- Stands between the lid and the base plate of a control box beside a patient table, and lets the lid be screwed down from below.
- Datum: the base plate's top.
- Lid: formed ABS, 3 mm thick. Over the post's middle its underside is 30.7 mm up, and it slopes by 7°.
- Base plate: 5 mm thick, with an M4 × 16 screw through it from underneath.
- No screw may show on the lid, which is wiped down daily.
- The lid's rim doesn't touch the plate. If someone leans on the box with 400 N, two posts share it.
- Six in each product, 1,800 a year.

With no screw allowed on top, the post has to become part of the lid. ABS V0 rod, the lid's own kind of plastic, can be solvent-welded to it.

The post is a 14 mm rod sawn square at the foot and at 7° at the top, so the whole end face meets the lid and welds. A square end would touch at one point only. It is 30.7 mm long on its middle line.

An M4 thread runs 13 mm up from the foot and takes 11 mm of the screw, enough for plastic that is undone only for service. Leaning puts 200 N on about 140 mm², or 1.4 MPa.

Sawing and tapping need no mould.

The part in build123d (millimetres):

```python
"""Lid post."""

import math
from collections import namedtuple
from functools import cache
from build123d import *

ADD = Mode.ADD
CUT = Mode.SUBTRACT
X, Y, Z = Vector(1, 0, 0), Vector(0, 1, 0), Vector(0, 0, 1)


def tan(degrees):
    return math.tan(math.radians(degrees))


def at(x, y, z, way=Z):
    """A place whose z axis points along way."""
    way = Vector(way).normalized()
    across = X if abs(way.X) < 0.9 else Y
    return Plane(origin=(x, y, z), x_dir=across - way * across.dot(way), z_dir=way).location


def rod(places, diameter, z0, z1, mode=ADD):
    """A cylinder along the z axis of each place."""
    one = Solid.make_cylinder(diameter / 2, abs(z1 - z0), Plane((0, 0, min(z0, z1))))
    add([one.moved(p) for p in (places if isinstance(places, list) else [places])], mode=mode)


def bore(places, diameter, z0, z1):
    rod(places, diameter, z0, z1, CUT)


CAP = "ISO4762"
POST = "standoff"
PITCH = {3: 0.5, 4: 0.7, 5: 0.8, 6: 1, 8: 1.25, 10: 1.5, 12: 1.75, 16: 2}
STUD = 8  # length of a standoff's thread
Bolts = namedtuple("Bolts", "kind d length grip places sunk", defaults=[0])


def reach(bolts):
    """How far below each place the thread is cut."""
    return math.ceil((STUD if bolts.kind == POST else bolts.sunk + bolts.length) + 1.5 * PITCH[bolts.d])


def tapped(*patterns, through=0):
    """Threads at their major diameter; through is the thickness of a wall that they pass."""
    for b in patterns:
        bore(b.places, b.d, -b.grip, -b.grip - through if through else -reach(b))


CHASSIS_T = 5
BOX_WALL = 3
BOX_HIGH = 50
BOX_SLOPE = 7
LID_POST_D, LID_POST_Y = 14, -92
LID_SCREW = Bolts(CAP, 4, 16, CHASSIS_T, [at(0, 0, -CHASSIS_T, -Z)])
LID_POST_HIGH = BOX_HIGH + LID_POST_Y * tan(BOX_SLOPE) - BOX_WALL / math.cos(math.radians(BOX_SLOPE)) - CHASSIS_T


@cache
def make_lid_post(high, slope):
    """Solvent-welded under a lid, and cut to its slope. The lid is screwed down by it from below, and comes off for service."""
    with BuildPart() as post:
        rod(Location(), LID_POST_D, 0, high + 5)
        split(bisect_by=Plane(Pos(0, 0, high) * Rot(slope, 0, 0)), keep=Keep.BOTTOM)
        tapped(LID_SCREW)
    return post.part


result = make_lid_post(LID_POST_HIGH, BOX_SLOPE)
```
